A delivery robot presses each drive wheel to the floor with a coil spring held between two steel sheets, a swinging arm below and a fixed deck above. This part seats one end of the spring, and the same part must serve at both ends, 800 a year. The sheets' facing surfaces are 52.9 mm apart at rest. Each has a 21.3 mm hole on the spring's axis; the arm is 3.42 mm thick and the deck 1.9 mm. The spring is 30 mm outside and 24 mm inside, 65 mm long when free, with a rate of 6 N/mm, and has to give 96 N at rest. The load rises to about 130 N as the arm tilts, on every bump of an 8-hour day, close to a floor that is mopped.

A force of 96 N at 6 N/mm means 16 mm of compression, so the spring must stand 49 mm long. The sheets are 52.9 mm apart, which leaves 2 mm for the flange of each cup.

I turn the cup from acetal rod in one set-up. It slides quietly against the moving coil, needs no grease and does not rust. The flange is 31 mm across, to carry the whole 30 mm coil. It bears on about 400 mm² of sheet around the hole, so 130 N gives only 0.3 N/mm².

A 23 mm spigot, 5 mm high, centres the spring with 0.5 mm of room all round. On the other side a 21 mm plug drops into the sheet's hole. It is 3.42 mm long, flush with the arm, and stands 1.5 mm through the thinner deck. The spring's preload holds the cup in place, so it needs no fastener. A 17 mm bore runs through.

The part in FreeCAD (millimetres):

```python
"""Spring cup."""

import FreeCAD as App
import Part
from FreeCAD import Vector

SWING_T = 3.42
SEAT_D = 31
SEAT_T = 2
SEAT_SPIGOT = 23
CUP_H = 5
CUP_BORE = 17
CUP_PLUG = 21
CUP_PROFILE = [(SEAT_SPIGOT - 1, SEAT_T + CUP_H), (SEAT_SPIGOT, SEAT_T + CUP_H - 0.5), (SEAT_SPIGOT, SEAT_T), (SEAT_D, SEAT_T), (SEAT_D, 0), (CUP_PLUG, 0), (CUP_PLUG, -SWING_T)]
profile = CUP_PROFILE + [(CUP_BORE, -SWING_T), (CUP_BORE, SEAT_T + CUP_H)]

points = [Vector(d / 2, 0, z) for d, z in profile]
face = Part.Face(Part.makePolygon(points + points[:1]))
piece = face.revolve(Vector(0, 0, 0), Vector(0, 0, 1), 360)

result = piece
Part.show(result)
```
